- One of two parallel rods that guide the tool plate of an air cylinder. Distances run from the rod's front end.
- Plate: the front end sits in a 16.04 mm seat, 2.5 mm deep, and is drawn against its floor by an M8 screw that reaches 13 mm into the rod. The rod must not turn while the screw is tightened; only its rear end can be reached.
- Two ball bushings for a 16 h6 shaft, whose balls run directly on the rod. Retracted, they cover 5 to 35 mm and 38 to 68 mm.
- Stroke 20 mm, plus 1.5 mm in an overload. The last wiper then reaches 88.5 mm and must still be on the full diameter.
- Worst bending: 34 N m at the plate.
- Up to 0.8 m/s, indoors, lightly greased.
- Need: 8,000 a year.

Balls running on the surface call for a hard, ground shaft. Hardened and chromed 16 h6 shafting is sold that way, so the rod is cut from it and only the ends are worked. Its core stays soft enough to tap and drill.

The last wiper sets the length: full diameter to 88.5 mm plus a 1 mm tip chamfer makes 89.5 mm.

The front end has an M8 thread, 16 mm deep, for the 13 mm that the screw uses. The thread takes about 6% off the bending section, and 34 N m then gives about 90 MPa. A 0.5 mm chamfer leads this end into the plate.

Spanner flats would spoil the running surface. Two 3 mm holes, 4 mm deep and 8 mm apart in the rear face, take a pin key instead.

CAD program (FreeCAD, mm):

```python
"""Guide rod. The tapped end lies at z = 0."""

import FreeCAD as App
import Part
from FreeCAD import Vector
from math import radians, tan

LEAD, BREAK = 0.5, 0.3  # chamfers that lead into seats and onto shafts
DRILL_POINT = 140
HOUSING_L = 68
SPANNER_HOLE_D = 3
SPANNER_HOLE_DEPTH = 4
GUIDE_D = 16  # h6 shafting
GUIDE_OVERHANG = 17
GUIDE_TIP, GUIDE_TIP_ANGLE = 1, 30
GUIDE_THREAD = 8
GUIDE_CORE = 6.8
GUIDE_THREAD_DEPTH = 16
GUIDE_CORE_DEPTH = 20
GUIDE_SPANNER_PITCH = 8  # two holes in the soft core of the rear end: a pin key holds the rod against its screw
PLATE_GAP = 2
GUIDE_SEAT_DEPTH = 2.5
GUIDE_L = GUIDE_SEAT_DEPTH + PLATE_GAP + HOUSING_L + GUIDE_OVERHANG


def point_length(d):
    """Length of a drill's point."""
    return d / 2 / tan(radians(DRILL_POINT / 2))


def half_section(points):
    """A face through (diameter, z) points, to be revolved about Z."""
    corners = [Vector(d / 2, 0, z) for d, z in points]
    return Part.Face(Part.makePolygon(corners + corners[:1]))


def tapped_section(thread, core, thread_depth, core_depth):
    """A blind tapped hole that runs up from z = 0, with its chamfer and drill point."""
    return half_section([
        (0, 0), (thread + 2 * BREAK, 0), (thread, BREAK), (thread, thread_depth),
        (core, thread_depth), (core, core_depth), (0, core_depth + point_length(core)),
    ])


tip_d = GUIDE_D - 2 * GUIDE_TIP * tan(radians(GUIDE_TIP_ANGLE))
rod = half_section([
    (0, 0), (GUIDE_D - 2 * LEAD, 0), (GUIDE_D, LEAD), (GUIDE_D, GUIDE_L - GUIDE_TIP), (tip_d, GUIDE_L), (0, GUIDE_L),
]).revolve(Vector(0, 0, 0), Vector(0, 0, 1), 360)
tapped_hole = tapped_section(GUIDE_THREAD, GUIDE_CORE, GUIDE_THREAD_DEPTH, GUIDE_CORE_DEPTH)
rod = rod.cut(tapped_hole.revolve(Vector(0, 0, 0), Vector(0, 0, 1), 360))
# Holes for a pin key
for x in (GUIDE_SPANNER_PITCH / 2, -GUIDE_SPANNER_PITCH / 2):
    rod = rod.cut(Part.makeCylinder(SPANNER_HOLE_D / 2, SPANNER_HOLE_DEPTH, Vector(x, 0, GUIDE_L - SPANNER_HOLE_DEPTH)))

result = rod
Part.show(result)
```
